Heights count from the joint between a dispensing valve's body and the air cylinder on top of it.

- Job: separate the glue below from the air above, and line up the two housings.
- Body: 10.00 mm bore, open for 2.5 mm below the joint; under it lies a rod seal, 10 mm outside.
- Cylinder: 10.00 mm bore for 3.5 mm above the joint. In its floor is an open pocket, 6.4 mm across, for an O-ring that needs a wall below it.
- A 4 mm ground needle slides through by 2 mm, and must not be scratched.
- A channel in the body's top face, 2 mm wide and 1 mm deep, leads outside. Whatever leaks past either seal must get there.
- Glue pressure up to 25 bar acts on the rod seal.
- Epoxy and flushing solvent.
- 180 a year.

The two bores set a length of 6 mm, and a diameter of 9.96 mm fits both closely enough to centre the cylinder on the body. The end faces do the sealing work: the lower backs the rod seal, the upper closes the O-ring's pocket.

For the drain, a groove 2 mm wide and 8 mm in diameter runs round the outside from 1.2 below the joint to 0.8 above it, level with the channel. A 1.5 mm hole across the bush connects it to the needle's bore. A leak therefore shows outside and never builds pressure towards the other seal.

Acetal doesn't scratch a moving needle, and the 4.1 mm bore leaves it free. At 25 bar the seal pushes with 2.5 × 66 mm² = 165 N. The thinnest section, at the groove and cross hole, has about 31 mm², so it sees 5 MPa.

It is turned, grooved and parted off from bar, and the drain is drilled in a jig.

The model, in CadQuery:

```python
"""Valve bush."""

import cadquery as cq

NEEDLE_D = 4
NEEDLE_SEAL = (10, 4)
BUSH_Z = (35.5, 41.5)
BUSH_GROOVE = (8, (36.8, 38.8))


def make_valve_bush():
    """It backs the liquid's seal and the air's, drains the room between them, and centres the cylinder.

    Heights count from the valve body's underside; the joint between body and cylinder lies at z = 38.
    """
    r, (low, high), (waist, groove) = NEEDLE_SEAL[0] / 2 - 0.02, BUSH_Z, BUSH_GROOVE
    bore = (NEEDLE_D + 0.1) / 2
    bush = (
        cq.Workplane("XZ")
        .polyline([
            (bore, low), (r, low), (r, groove[0]), (waist / 2, groove[0]),
            (waist / 2, groove[1]), (r, groove[1]), (r, high), (bore, high),
        ])
        .close()
        .revolve(360, (0, 0), (0, 1))
    )
    drain = (
        cq.Workplane("XZ", origin=(0, 0, sum(groove) / 2))
        .circle(1.5 / 2)
        .extrude(waist / 2, both=True)
    )
    return bush.cut(drain)


result = make_valve_bush()
```
